Each front shock absorber of a 100 kg robot vehicle ends in an eye that a pair of these pieces ties to the axle beam. The datum is the centre of the eye.
- The eye takes an M8 bolt, is 26 mm across and 24.7 mm wide, and sits between the two pieces.
- The beam is a 40 mm square steel tube with 2 mm corner radii. Its rear face is 11.4 mm ahead of the datum and its top 22.9 mm below.
- At full bump the shock presses with 1.7 kN, forward and down at 45 degrees, shared by the pair.
- The eye must turn freely above the beam.
- Mud and water reach it.
- Yearly need: 800.

Each piece takes 850 N, so flat 3 mm S235 plate is enough. It is laser-cut, tumbled, and welded to the beam with a gap of 25 mm to its partner. Bare S235 would rust in mud and water, so the beam and its pieces are powder-coated together after welding. Round each hole both faces are masked from the powder and waxed, so that the bolt clamps steel on steel.

The eye lies above and behind the beam, so the force tries to tip the piece forward. I run its foot 36 mm down the beam's rear face, from the level of its top to 4 mm above its underside, which gives the weld a long lever. Above the beam the plate is about 24 mm wide. There the bending is about 14 N·m: 14,000 / 298 mm³ = 47 MPa, plus 8 MPa of direct load.

The head is a 13 mm radius round an 8.4 mm hole, the same radius as the eye. The eye's lower edge keeps 10 mm from the beam's top. The shape is flat, so one cutting file serves all four.

The model, in CadQuery:

```python
"""Axle lug."""

from math import cos, radians, sin
import cadquery as cq

PLATE = 3
CLEAR = {3: 3.4, 4: 4.5, 5: 5.5, 6: 6.6, 8: 8.4}  # clearance holes
AXLE_X = 312.5
TYRE_R = 124
AXLE_Z = TYRE_R
TUBE_R = 2
FRONT_EYE = (-175, 273)
FRONT_LEAN = 45
SHOCK_L = 150
FRONT_FOOT = (FRONT_EYE[0] - SHOCK_L * cos(radians(FRONT_LEAN)), FRONT_EYE[1] - SHOCK_L * sin(radians(FRONT_LEAN)))
LUG_W = 26
ARM_H = 40
BOLT_D = 8


def make_axle_lug():
    """Foot of a front shock, about its eye; it stands on the axle beam's rear face."""
    face, top, r = ARM_H / 2 - AXLE_X - FRONT_FOOT[0], AXLE_Z + ARM_H / 2 - FRONT_FOOT[1], LUG_W / 2
    foot = top - ARM_H + 2 * TUBE_R
    return (
        cq.Workplane("XY")
        .circle(r)
        .extrude(PLATE / 2, both=True)
        .polyline([(-r, 0), (face, top), (face, foot), (face + 8, foot), (r, top), (r, 0)])
        .close()
        .extrude(PLATE / 2, both=True)
        .faces(">Z")
        .workplane(origin=(0, 0, 0))
        .hole(CLEAR[BOLT_D])
    )


result = make_axle_lug()
```
